Between two planetary stages of a nutrunner, one part must collect 135 N m from four planets and drive the next four, in both directions at about 750 rpm, in grease. Taking the front of the first set's space as zero, those planets (16.8 mm across) and their washers fill 0 to 24 mm on 6 × 32 mm pins at 14.7 mm radius, inside ring teeth of 43.7 mm, and their sun, 15.4 mm across, enters from behind as far as zero, with a loose 16.2 mm washer, 0.8 thick, ahead of it. The driven planets have 20 teeth of module 1 and 25° at 20 mm radius, lie between -54 and -20 mm and need a 20-tooth sun, which goes in through a 23 mm hole; no bearing is provided, and 150 are needed a year.

With no bearing, the piece centres itself on its planets, so it has to be stiff and free of joints. Cage and sun are one turning in 16MnCr5. The windows are milled, the sun hobbed and case-hardened, and the pin bores ground.

The cage is 43.4 mm across, just inside the ring's teeth. Two 4 mm cheeks hold both ends of the pins, each loaded with 135 / 4 / 0.0147 = 2.3 kN. Four windows 18.5 mm wide clear the planets. The rear bore, 16.5 mm, lets the driving sun in and ends 1 mm ahead of zero, which gives the washer 0.2 mm of play.

The new sun is 22 mm across and toothed over 34 mm. Behind it a neck of 15.5 mm lies below the 17.5 mm tooth root, and its 16 mm length lets the hob run out. The neck is the thinnest section: 135 N m make 185 MPa of shear there.

CAD program (CadQuery, mm):

```python
"""Second carrier."""

import cadquery as cq
from math import acos, cos, degrees, pi, radians, sin, tan


def polar(r, angle):
    return r * cos(radians(angle)), r * sin(radians(angle))


END_FLOAT = 0.2
BORE_FIT = 0.02
NECK_R = 2
SHIM_T = 1
STRIP_T = 0.8  # hard strip between the stages
PRESSURE = 25
EDGE = 0.3  # lead-in chamfer

# second stage, whose planets the carrier holds
PLANETS = 4
GAP = 22 + 2 * SHIM_T
CAGE = 43.4
FRONT, REAR = 4, 4  # cheeks
LENGTH = GAP + REAR
SUN_BORE = 16.5
WINDOW = (18.5, 2.7)  # width, corner radius
PIN_D = 6
ORBIT = 0.7 * (20 + 22) / 2
FLOOR = round(SUN_BORE / 2 * cos(pi / PLANETS) - 0.5, 1)

# third stage's sun, cut on the carrier's shaft
MODULE = 1
COUNT = 20
BACKLASH = 0.05
TIP = MODULE * (COUNT + 2)
ROOT = MODULE * (COUNT - 2.5)
BASE = MODULE * COUNT / 2 * cos(radians(PRESSURE))
SUN_LENGTH = 32 + 2 * SHIM_T
START = 178 - 232
NECK_D = 15.5


def half(r):
    """Half the angle of a tooth at radius r."""
    pressure, roll = radians(PRESSURE), acos(min(BASE / r, 1))
    thick = pi / 2 - BACKLASH / MODULE
    return degrees(thick / COUNT + tan(pressure) - pressure - tan(roll) + roll)


def carrier_blank():
    bore, neck, tip, cage = SUN_BORE / 2, NECK_D / 2, TIP / 2, CAGE / 2
    bottom = -STRIP_T - END_FLOAT
    neck_start = START + SUN_LENGTH
    return (
        cq.Workplane("XY")
        .moveTo(START, 0)
        .lineTo(bottom, 0)
        .lineTo(bottom, bore)
        .lineTo(LENGTH - EDGE, bore)
        .lineTo(LENGTH, bore + EDGE)
        .lineTo(LENGTH, cage - EDGE)
        .lineTo(LENGTH - EDGE, cage)
        .lineTo(-FRONT + EDGE, cage)
        .lineTo(-FRONT, cage - EDGE)
        .lineTo(-FRONT, neck + NECK_R)
        .tangentArcPoint((-FRONT - NECK_R, neck), relative=False)
        .lineTo(neck_start + NECK_R, neck)
        .tangentArcPoint((neck_start, neck + NECK_R), relative=False)
        .lineTo(neck_start, tip)
        .lineTo(START + EDGE, tip)
        .lineTo(START, tip - EDGE)
        .close()
        .revolve(360, (0, 0, 0), (1, 0, 0))
    )


def tooth_space():
    """What the hob takes away between two teeth."""
    turn = 180 / COUNT
    high = TIP / 2 + 0.1 * MODULE
    radii = [ROOT / 2, BASE, (BASE + high) / 2, high]
    left = [polar(r, 2 * turn - half(r)) for r in radii]
    right = [polar(r, half(r)) for r in radii]
    return (
        cq.Workplane("YZ", origin=(START, 0, 0))
        .moveTo(*left[1])
        .threePointArc(left[2], left[3])
        .threePointArc(polar(high, turn), right[3])
        .threePointArc(right[2], right[1])
        .lineTo(*right[0])
        .lineTo(*left[0])
        .close()
        .extrude(SUN_LENGTH + NECK_R)
    )


carrier = carrier_blank()

window = (
    cq.Workplane("XY", origin=(GAP / 2, 0, FLOOR))
    .box(GAP, WINDOW[0], CAGE / 2, centered=(True, True, False))
    .edges("|Z")
    .fillet(WINDOW[1])
)
for k in range(PLANETS):
    carrier = carrier.cut(window.rotate((0, 0, 0), (1, 0, 0), 360 * k / PLANETS))

# The seats of the planets' pins, which are pressed in flush
pins = (
    cq.Workplane("YZ", origin=(-FRONT - 1, 0, 0))
    .polarArray(ORBIT, 0, 360, PLANETS)
    .circle((PIN_D - BORE_FIT) / 2)
    .extrude(FRONT + LENGTH + 2)
)
carrier = carrier.cut(pins)

space = tooth_space()
for k in range(COUNT):
    carrier = carrier.cut(space.rotate((0, 0, 0), (1, 0, 0), 360 * k / COUNT))

result = carrier
```
